Where a drone's arm enters the hub, a 25 mm tube rising outward at 4° must be held between two flat plates 31 mm apart. Design the upper half of that grip. The datum is the middle of the bolt pattern, halfway between the plates, where the tube's axis passes.

Four M3 bolts run in nut barrels of 4 mm diameter, 26 mm apart along the arm and 31 mm across. The lower half has bosses for 2.2 mm thread-forming screws 15.9 mm to either side, which hold the pair on the tube during handling. An M3 screw from above, 1 mm inboard of the datum, must enter a hole in the tube and stop it turning. It will be undone in service, through a window in the upper plate that clears a 6.6 mm circle round it. Leads leave the tube's inner end toward the hub. The rotor bends the root with 6.5 N m. We need 12,000 a year, for dry outdoor use.

At 12,000 a year a mould pays, and glass-filled nylon is stiff enough to spread the bolts' force along the tube. The half is a 37 x 39 mm block with a cradle inclined at 4°. Its lower face stops 0.3 mm short of the parting plane. With the same gap in the lower half, the bolts squeeze the tube before the halves can meet.

A solid block would sink and warp. I core it from the plate's side, leaving about 1.5 mm round the cradle, a central spine and a boss at each bolt. The bolt holes taper from 4.55 mm, so the nut barrels locate the part and it still leaves the mould.

The two handling screws sit in 4.5 mm wells with a 2.5 mm floor under their heads. An 8 mm boss takes a brass insert for the turning stop, because a thread in nylon would wear. Inboard of the tube the bore narrows to 21 mm and lets the leads out. A hollow nose, 8 mm long, blends the block into the tube.

CAD program (CadQuery, mm):

```python
"""Upper clamp."""

import math
import cadquery as cq

DIHEDRAL = 4                        # each arm rises outward
DRAFT, BORE_DRAFT = 1, 0.6
TAPPING_HOLE, TAPPING_HEAD = 2.4, 4.5               # holes for 2.2 mm thread-forming screws
HUB_GAP = 31
ROOT_IN, ROOT_OUT, ROOT_W = 19, 18, 39
ROOT_NOSE, ROOT_NOSE_D = 8, 27.2
ROOT_BOLTS = (26, 31)               # at 0.5 N m they press the cradles on the tube with 4 MPa
ROOT_WALL, ROOT_BOSS = 1.5, 7
ROOT_SLIT = 0.6                     # the bolts squeeze the halves across it
ROOT_STOP_D, TUBE_END = 21, -15.7   # the lower half's rear wall stops the tube
SLEEVE_NUT = (4, 25)
CLAMP_SCREW_Y, CLAMP_SCREW_Z = 15.9, 2.8            # two screws keep the halves on the tube while the arm is handled
LOCK_X = -1
INSERT_D = 4
INSERT_BOSS = 8
TUBE_D = 25
SIDES = (1, -1)
BORE_SLOPE = math.tan(math.radians(BORE_DRAFT))


def polar(radius, angle):
    return radius * math.cos(math.radians(angle)), radius * math.sin(math.radians(angle))


def grid(dx, dy):
    return [(i * dx / 2, j * dy / 2) for i in (-1, 1) for j in (-1, 1)]


CLAMP_SCREWS = [(0, s * CLAMP_SCREW_Y) for s in SIDES]


def pins(points, d, length, z, up=1, slope=BORE_SLOPE):
    """Drafted core pins or bosses: d across at z, thinner along their way up (1) or down (-1)."""
    cone = cq.Solid.makeCone(d / 2, d / 2 - slope * length, length, cq.Vector(0, 0, z), cq.Vector(0, 0, up))
    return cq.Workplane("XY").pushPoints(points).eachpoint(lambda loc: cone.moved(loc))


def beyond(x, angle, offset=0.0):
    """The space past a plane through x that is turned about y."""
    nz, nx = polar(1, angle)
    plane = cq.Plane(origin=(x, 0, 0), xDir=(0, 1, 0), normal=(nx, 0, nz))
    return cq.Workplane(plane).workplane(offset=offset).rect(4 * ROOT_W, 4 * ROOT_W).extrude(2 * ROOT_W)


def tube(d):
    """A long cylinder along the tube's axis."""
    nx, nz = polar(1, DIHEDRAL)
    plane = cq.Plane(origin=(0, 0, 0), xDir=(0, 1, 0), normal=(nx, 0, nz))
    return cq.Workplane(plane).circle(d / 2).extrude(2 * ROOT_IN, both=True)


def square_to_round(x0, width, height, x1, d, z1=0.0):
    """A blend along x from a rectangle to a circle whose middle is z1 high."""
    corners = [cq.Vector(x0, *c) for c in ((width / 2, height / 2), (-width / 2, height / 2), (-width / 2, -height / 2), (width / 2, -height / 2))]
    rim = [cq.Vector(x1, 0, z1) + cq.Vector(0, *polar(d / 2, a)) for a in range(45, 450, 45)]
    square = cq.Wire.assembleEdges([cq.Edge.makeLine(corners[k], corners[(k + 1) % 4]) for k in range(4)])
    circle = cq.Wire.assembleEdges([cq.Edge.makeThreePointArc(*rim[2 * k:2 * k + 3]) for k in range(4)])
    return cq.Workplane(obj=cq.Solid.makeLoft([square, circle], True))


def clamp_block():
    """The block of a clamp half, open side down."""
    return (
        cq.Workplane("XY", origin=((ROOT_OUT - ROOT_IN) / 2, 0, -3))
        .rect(ROOT_IN + ROOT_OUT, ROOT_W)
        .extrude(HUB_GAP / 2 + 3, taper=DRAFT)
    )


def clamp_nose(wall=0.0):
    """The blend from the block to the tube; with wall, the room inside it."""
    tip = ROOT_OUT + ROOT_NOSE - wall
    return square_to_round(ROOT_OUT - 0.5 - 1.2 * wall, ROOT_W - 0.8 - 2.2 * wall, HUB_GAP - 0.2 - 2 * wall, tip, ROOT_NOSE_D - 2.2 * wall,
                           tip * math.tan(math.radians(DIHEDRAL)))


def clamp_bore():
    """The cradle for the tube, the hollow in the nose and the leads' way past the stop"""
    return (
        clamp_nose(ROOT_WALL + 0.3)
        .intersect(beyond(ROOT_OUT - 0.3, 90 + DRAFT))
        .union(tube(TUBE_D))
        .intersect(beyond(TUBE_END - 1.2, 90 + DRAFT))
        .union(tube(ROOT_STOP_D))
    )


def clamp_pockets():
    """Cored from the plate's side, between the walls, the bosses and a spine"""
    wall = ROOT_WALL + 0.2
    top, depth = HUB_GAP / 2, HUB_GAP / 2 + 1
    pockets = (
        cq.Workplane("XY", origin=((ROOT_OUT - ROOT_IN) / 2, 0, top))
        .rect(ROOT_IN + ROOT_OUT - 2 * wall, ROOT_W - 2 * wall)
        .extrude(-depth, taper=BORE_DRAFT)
    )
    corners = (     # the bolts' bosses join the corners
        cq.Sketch()
        .rarray(ROOT_BOLTS[0] + ROOT_BOSS, ROOT_BOLTS[1] + ROOT_BOSS, 2, 2)
        .rect(2 * ROOT_BOSS, 2 * ROOT_BOSS)
        .reset()
        .vertices()
        .fillet(ROOT_BOSS / 2)
    )
    plate = cq.Workplane("XY", origin=(0, 0, top))
    seats = (       # seats for the two screws' heads
        cq.Workplane("XY")
        .pushPoints(CLAMP_SCREWS)
        .rect(TAPPING_HEAD + 0.5, 2 * ROOT_BOSS)
        .extrude(CLAMP_SCREW_Z, taper=DRAFT)
    )
    return (
        pockets
        .cut(plate.placeSketch(corners).extrude(-depth, taper=-BORE_DRAFT))
        .cut(plate.rect(2 * ROOT_W, ROOT_WALL).extrude(-depth, taper=-BORE_DRAFT))
        .cut(pins([(LOCK_X, 0)], INSERT_BOSS, depth, top, -1, -BORE_SLOPE))
        .intersect(beyond(0, -DIHEDRAL, ROOT_SLIT / 2 + ROOT_WALL))
        .cut(tube(TUBE_D + 2 * ROOT_WALL))
        .cut(seats)
    )


def make_upper_clamp():
    top = HUB_GAP / 2
    return (
        clamp_block()
        .union(clamp_nose())
        .intersect(beyond(0, -DIHEDRAL, ROOT_SLIT / 2))
        .cut(clamp_bore())
        .cut(clamp_pockets())
        .cut(pins(grid(*ROOT_BOLTS), SLEEVE_NUT[0] + 0.55, top + 3, top, -1))
        .cut(pins(CLAMP_SCREWS, TAPPING_HOLE + 0.08, CLAMP_SCREW_Z, 0))
        .cut(pins(CLAMP_SCREWS, TAPPING_HEAD, top, CLAMP_SCREW_Z, 1, -BORE_SLOPE))
        .cut(cq.Workplane("XY", origin=(LOCK_X, 0, 0)).circle(INSERT_D / 2).extrude(top))
    )


result = make_upper_clamp()
```
